This is the deck of a small two-wheel balancing robot, and everything hangs from it or stands on it. Take its centre as datum, x along the axle. Four M2.5 spacers stand at (±30, ±23.5) mm. Two motors bear on the underside along the axle line, from x = 18.5 to 33.7 each side. There their gearboxes begin, 13.2 mm across, which rise 1.6 mm above the underside, just beyond the deck's ends. Each is held by a clamp with two M2 screws at (±26, ±10) and two 1.54 mm pegs, which reach 0.9 mm into the deck at (±28.2, ±7.4). Two upright circuit boards, 13 mm wide, come up from below at x = ±15.3 to ±16.5, with sockets 12 mm wide reaching in to ±11.6. Straps up to 15 mm wide hold a battery. The wheels stand at x = ±54, and a hand may lean on the middle with 50 N. Indoor use; 10,000 a year.

The spacers and the gearboxes set the outline: 67 × 54 mm leaves 3.5 mm from each hole's centre to the edge, and each end stops 0.2 mm short of a gearbox, so the deck can't be made longer. Phenolic laminate 2 mm thick is light and insulates the boards. It is drilled and routed face down, so every hole, the window and the peg seats are cut in one set-up.

One window, 35 × 15 mm, passes both boards with 1 mm to spare at their sides and backs. Four slots of 17 × 2.2 mm take the straps. The worst section runs through them: 25 N × 54 mm = 1,350 N mm over 30.2 × 2² / 6 = 20 mm³, or 67 MPa, which a load test must confirm.

Each clamp gets one round 1.6 mm peg hole and one slot 2 mm long. The hole places the clamp and the slot only stops it turning, so the pegs' spacing need not be exact. Both are blind, 1.2 mm deep, and leave the top face whole.

CAD program (build123d, mm):

```python
"""Plate."""

from build123d import *

PLATE_L, PLATE_W, PLATE_T, PLATE_R = 67, 54, 2, 3
OPENING_L, OPENING_W, OPENING_R = 35, 15, 2
SLOT_L, SLOT_W, SLOT_Y = 17, 2.2, (-24, -13, 13, 24)
CORNER_PITCH, CORNER_HOLE_D = (60, 47), 2.7  # clearance for M2.5 spacers
CLAMP_PITCH, CLAMP_HOLE_D = (52, 20), 2.2  # clearance for M2
PEG_HOLE_D, PEG_HOLE_DEPTH, PEG_SLOT_L = 1.6, 1.2, 2  # in the underside, a hole and a slot set each clamp square
PEG_X = 2.2
PEG_PITCH = 14.8


def peg_places(way):
    """The round hole and the slot for the pegs of the left (-1) or right (1) clamp."""
    return [(way * (CLAMP_PITCH[0] / 2 + PEG_X), side * PEG_PITCH / 2) for side in (1, -1)]


with BuildPart() as plate:
    with BuildSketch():
        RectangleRounded(PLATE_L, PLATE_W, PLATE_R)
        RectangleRounded(OPENING_L, OPENING_W, OPENING_R, mode=Mode.SUBTRACT)
        with Locations(*((0, y) for y in SLOT_Y)):
            SlotOverall(SLOT_L, SLOT_W, mode=Mode.SUBTRACT)
    extrude(amount=PLATE_T)
    with GridLocations(*CORNER_PITCH, 2, 2):
        Hole(CORNER_HOLE_D / 2)
    with GridLocations(*CLAMP_PITCH, 2, 2):
        Hole(CLAMP_HOLE_D / 2)
    with BuildSketch():
        for hole, slot in map(peg_places, (-1, 1)):
            with Locations(hole):
                Circle(PEG_HOLE_D / 2)
            with Locations(slot):
                SlotOverall(PEG_SLOT_L, PEG_HOLE_D, rotation=90)
    extrude(amount=PEG_HOLE_DEPTH, mode=Mode.SUBTRACT)

result = plate.part
```
